At a robot's shoulder, 18 M16 cap screws clamp a cast light-alloy arm to the steel output of a reducer. Tightened to about 100 kN each, their heads would sink into the alloy. A part is needed between heads and casting.

- Screws evenly spaced on a circle of 235; heads 24 across.
- The casting's seat is flat, at the bottom of a pocket 306 across.
- Screws are 80 long. The alloy under them is 45 thick, and at least 24 of thread must engage in the reducer.
- Pressure on the alloy: no more than about 120 MPa.
- Inside a closed cover, dry, with some condensation.
- 200 a year.

Bare heads bear on π/4 x (24² − 17.5²) = 212 mm², so 100 kN presses with 470 MPa. Standard washers, 30 across and 3 thick, would still press with 214 MPa. Loose ones 40 across and 8 thick would do, but one ring replaces 18 pieces and cannot be left out at a single screw.

I take 8 mm S355. The load spreads at about 45°, from 24 at the head to 40 at the casting. That gives 1,016 mm² and 98 MPa. The ring is therefore 40 wide, from 195 to 275 across. The screws stand 41 apart, so neighbouring footprints just stay clear of each other.

After 45 of alloy and 8 of steel, 27 of thread remains for the reducer.

Outline and 17.5 clearance holes come from one laser cut, with no machining after it. Zinc plating is enough for condensation.

The part in CadQuery (millimetres):

```python
"""A2 screw ring."""

import math
import cadquery as cq


class Bolts:
    def __init__(self, count, d, circle, length):
        self.count, self.d, self.circle, self.length = count, d, circle, length


class Bearing:
    def __init__(self, bore, d, width):
        self.bore, self.d, self.width = bore, d, width


class Reducer:
    def __init__(self, d, spigot, sunk, flange, case, height, carrier, hub, case_bolts, output_bolts, tail, ratio, kg):
        self.d, self.spigot, self.sunk, self.flange = d, spigot, sunk, flange
        self.case, self.height, self.carrier, self.hub = case, height, carrier, hub
        self.case_bolts, self.output_bolts = case_bolts, output_bolts
        self.tail, self.ratio, self.kg = tail, ratio, kg


CLEAR = {3: 3.4, 5: 5.5, 6: 6.6, 8: 9, 10: 11, 12: 13.5, 16: 17.5, 24: 26}
REDUCER_2 = Reducer(395, 330, 60, 40, 85, 100, 290, 46, Bolts(24, 16, 364, 65), Bolts(18, 16, 235, 80), ((32, 52),), 129, 102)
REDUCER_3 = Reducer(325, 270, 45, 32, 70, 85, 240, 46, Bolts(24, 12, 298, 55), Bolts(16, 16, 190, 70), ((45, 165), (40, 18), (32, 52)), 129, 57)
REDUCER_4 = Reducer(250, 200, 35, 25, 52, 65, 170, 78, Bolts(16, 10, 226, 45), Bolts(12, 12, 116, 55), (), 180, 20)
REDUCER_5 = Reducer(204, 165, 22, 16, 38, 48, 140, 36, Bolts(16, 8, 186, 30), Bolts(12, 10, 112, 40), (), 165, 12)
SCREW_RINGS = {REDUCER_2: (40, 8), REDUCER_3: (38, 8), REDUCER_4: (24, 3), REDUCER_5: (24, 4)}  # width and thickness; steel rings spread the output screws' load on light alloy
B6208 = Bearing(40, 80, 18)


def polar(r, angle):
    return r * math.cos(math.radians(angle)), r * math.sin(math.radians(angle))


def ring(bolts):
    return [polar(bolts.circle / 2, (k + 0.5) * 360 / bolts.count) for k in range(bolts.count)]


def ring_size(reducer):
    """Inside, outside and thickness of the ring under its output screws. That of REDUCER_4, at another joint, also reaches inward over a ball bearing, and holds it in its seat."""
    (width, thickness), circle = SCREW_RINGS[reducer], reducer.output_bolts.circle
    return B6208.d - 8 if reducer is REDUCER_4 else circle - width, circle + width, thickness


reducer = REDUCER_2

inside, outside, thickness = ring_size(reducer)
result = (
    cq.Workplane("XY")
    .circle(outside / 2)
    .circle(inside / 2)
    .extrude(thickness)
    .cut(
        cq.Workplane("XY")
        .pushPoints(ring(reducer.output_bolts))
        .circle(CLEAR[reducer.output_bolts.d] / 2)
        .extrude(thickness)
    )
)
```
